Inside a control cabinet, a 0.76 kg power supply must hang on the right wall, but the wall's holes don't match those of the supply. Measured from the cabinet's lower front corner as (back, up), the 1 mm wall has 4.5 mm holes at (49, 64), (49, 136), (97, 37) and (112, 43), for M4 × 6 screws from outside. The supply has M4 threads in its flat base at 62.5 and 112.5 back, 62.5 and 212.5 up, and its case covers 30 to 145 back and 30 to 245 up. An adapter goes between them, flat against both. The supply is joined to it on the bench, then both go in through the door. Sixty a year; the air is filtered but warm.

Two hole patterns that don't match, and two flat faces, call for a plain plate with both patterns in it. A 200 × 90 mm blank is laser-cut from aluminium, then drilled, tapped and countersunk in a jig. It needs no coating inside the cabinet.

- **Thickness 6 mm:** the wall's screws reach 6 − 1 = 5 mm into it. That gives seven turns of M4 thread, and the tips stay 1 mm short of the supply.
- **Wall pattern:** four M4 threads.
- **Supply pattern:** four 4.5 mm holes, countersunk to 9 mm on the wall side. The heads lie flush, so the plate sits flat on the wall. An M4 × 10 screw enters the supply by 4 mm.
- **Outline:** 36 to 126 mm back and 26 to 226 up. Every hole's centre is at least 11 mm from an edge.

The model, in build123d:

```python
"""Supply plate. Carries the motor supply; its face z = 0 lies on the right wall, with x upward."""

from build123d import *

HOLE = {"M3": 3, "M4": 4, "M5": 5, "clear 3": 3.4, "clear 4": 4.5, "clear 5": 5.5, "axle": 5.1, "eccentric": 8, "sunk 4": 4.5, "sunk 5": 5.5, "driver": 14}
SINKS = {"sunk 4": 9, "sunk 5": 11.2}                # heads to ISO 10642
PLATE = 6                       # aluminium plates
PILOT_HOLE = 38.4
SUPPLY_PLATE_SCREWS = [(49, 64), (49, 136), (97, 37), (112, 43)]
BIG_SUPPLY = (30, (30, 145), (30, 245))
BIG_SUPPLY_SCREWS = [(sum(BIG_SUPPLY[1]) / 2 + a * 25, sum(BIG_SUPPLY[2]) / 2 + b * 75) for a in (-1, 1) for b in (-1, 1)]      # the stock 150 x 50 of a 215 x 115 case
SUPPLY_PLATE = ((36, 126), (26, 226))                # spans back and up of the plate between this supply and the wall; the model's y and x
SUPPLY_HOLES = [((z, y), "M4") for y, z in SUPPLY_PLATE_SCREWS] + [((z, y), "sunk 4") for y, z in BIG_SUPPLY_SCREWS]
Z = Vector(0, 0, 1)


def plate_sketch(outline, radius, holes=(), pilot=None):
    with BuildSketch() as plate:
        Polygon(*outline, align=None)
        fillet(plate.vertices(), radius)
        for place, kind in holes:
            with Locations(place):
                Circle(HOLE[kind] / 2, mode=Mode.SUBTRACT)
        if pilot:
            with Locations(pilot):
                Circle(PILOT_HOLE / 2, mode=Mode.SUBTRACT)
    return plate.sketch


def sinks(holes, z=0):
    """The places of the countersinks in a plate's underside."""
    return [Location((*place, z), (180, 0, 0)) for place, kind in holes if kind in SINKS]


def rectangle(xs, ys):
    return [(xs[0], ys[0]), (xs[1], ys[0]), (xs[1], ys[1]), (xs[0], ys[1])]


with BuildPart() as plate:
    extrude(plate_sketch(rectangle(*SUPPLY_PLATE[::-1]), 3, SUPPLY_HOLES), PLATE, dir=Z)
    with Locations(*sinks(SUPPLY_HOLES)):
        CounterSinkHole(HOLE["sunk 4"] / 2, SINKS["sunk 4"] / 2, PLATE, 90)

result = plate.part
```
